- Job: from one upright shaft, drive two level shafts that cross beneath it in a toy robot. One turns at the same speed, the other at twice that.
- Datum: the upright axis and the pitch plane.
- Upright shaft: 2 mm, knurled to 2.12; its lower end is 1.55 mm above the pitch plane. A fixed boss begins 5 mm above the plane.
- Pinions, module 0.5: 20 teeth, centre 5 mm below the plane, teeth 4.6 to 6.8 mm from the axis; 10 teeth, centre 2.5 mm below, teeth 4.6 to 6.2 mm out.
- A 2.4 mm shaft passes under the middle, its top 1.3 mm below the plane.
- A post leaves a radius of 6.7 mm free.
- 30 mN m at motor stall; 150 rpm; greased.
- Pressed on last, from below. 100,000 a year.

Equal speed with a 20-tooth pinion means 20 teeth here, and these then turn the 10-tooth pinion twice as fast. Face teeth let both pinions mesh from below with one gear.

It is moulded in acetal and parted at the teeth's roots, so it leaves a plain two-part mould. The teeth run from 4.8 to 5.8 mm out, within both pinions' faces. They reach 0.4 mm below the pitch plane, which keeps them 0.9 mm above the crossing shaft. Their roots lie 0.65 mm above the plane, 0.15 mm clear of the pinions' tips. At stall the force on them is 30 / 5 = 6 N.

The 1.96 mm bore is blind. Its 0.9 mm floor stops on the shaft's end, which sets the mesh height without a gauge. A 4.2 mm hub makes the bore 3.3 mm deep; less its 0.3 mm lead-in and the 0.3 mm point on the shaft's end, 2.7 mm of that is press length. The hub ends 0.15 mm under the fixed boss, so the boss also limits the shaft's lift.

The model, in build123d:

```python
"""Crown gear. Teeth down, with the pitch plane at z = 0; its blind bore stops on the shaft's end."""

from math import radians, tan
from build123d import *

WALL = 1.2
DRAFT = 0.6
LEAD_IN = 0.3
PRESS_BORE = 1.96  # pressed on a knurl whose crests stand to 2.12
MODULE = 0.5
CROWN_TEETH = 20
AXLE_TEETH = 20
CROWN_RADII, CROWN_TIPS, CROWN_ROOTS = (4.8, 5.8), (0.34, 0.22), (1.05, 1.5)  # inner and outer end of a tooth
CROWN_D, CROWN_ADDENDUM, CROWN_DEDENDUM = 11.9, 0.4, 0.65
CROWN_FLOOR, CROWN_LIFT = 0.9, 0.15  # under the shaft's end; play under the fixed boss
HUB_D = 4.2
WHEEL_D = 14
AXLE_Z = WHEEL_D / 2
CROWN_Z = AXLE_Z + MODULE * AXLE_TEETH / 2  # the pitch plane's height above the table, from which the shaft's and boss's heights count too
UPRIGHT_Z = CROWN_Z + CROWN_DEDENDUM + CROWN_FLOOR
UPRIGHT_BOSS = (17, 23.2)


def level(z):
    return Plane.XY.offset(z)


def discs(spots, d, z):
    with BuildSketch(level(z)) as outline:
        with Locations(*spots):
            Circle(d / 2)
    return outline.sketch


def bore(d, z_mouth, z_end, at=(0, 0), lead=LEAD_IN, draft=0.0):
    """The room of an upright hole, with a lead-in at its mouth."""
    way, depth = 1 if z_end > z_mouth else -1, abs(z_end - z_mouth)
    with BuildPart() as room:
        with BuildSketch(Plane.XZ):
            Polygon((0, z_mouth), (d / 2 + lead, z_mouth), (d / 2, z_mouth + way * lead), (d / 2 - depth * tan(radians(draft)), z_end), (0, z_end), align=None)
        revolve(axis=Axis.Z)
    return Pos(*at) * room.part


top = UPRIGHT_BOSS[0] - CROWN_LIFT - CROWN_Z
with BuildPart() as tooth:
    for radius, tip, root in zip(CROWN_RADII, CROWN_TIPS, CROWN_ROOTS):
        with BuildSketch(Plane.YZ.offset(radius)):
            Polygon((-tip / 2, -CROWN_ADDENDUM), (tip / 2, -CROWN_ADDENDUM), (root / 2, CROWN_DEDENDUM), (-root / 2, CROWN_DEDENDUM), align=None)
    loft(ruled=True)
with BuildPart() as crown:
    extrude(discs([(0, 0)], CROWN_D, CROWN_DEDENDUM), WALL)
    extrude(discs([(0, 0)], HUB_D, CROWN_DEDENDUM + WALL), top - CROWN_DEDENDUM - WALL, taper=DRAFT)
    with PolarLocations(0, CROWN_TEETH):
        add(tooth.part)
    add(bore(PRESS_BORE, top, UPRIGHT_Z - CROWN_Z), mode=Mode.SUBTRACT)

result = crown.part
```
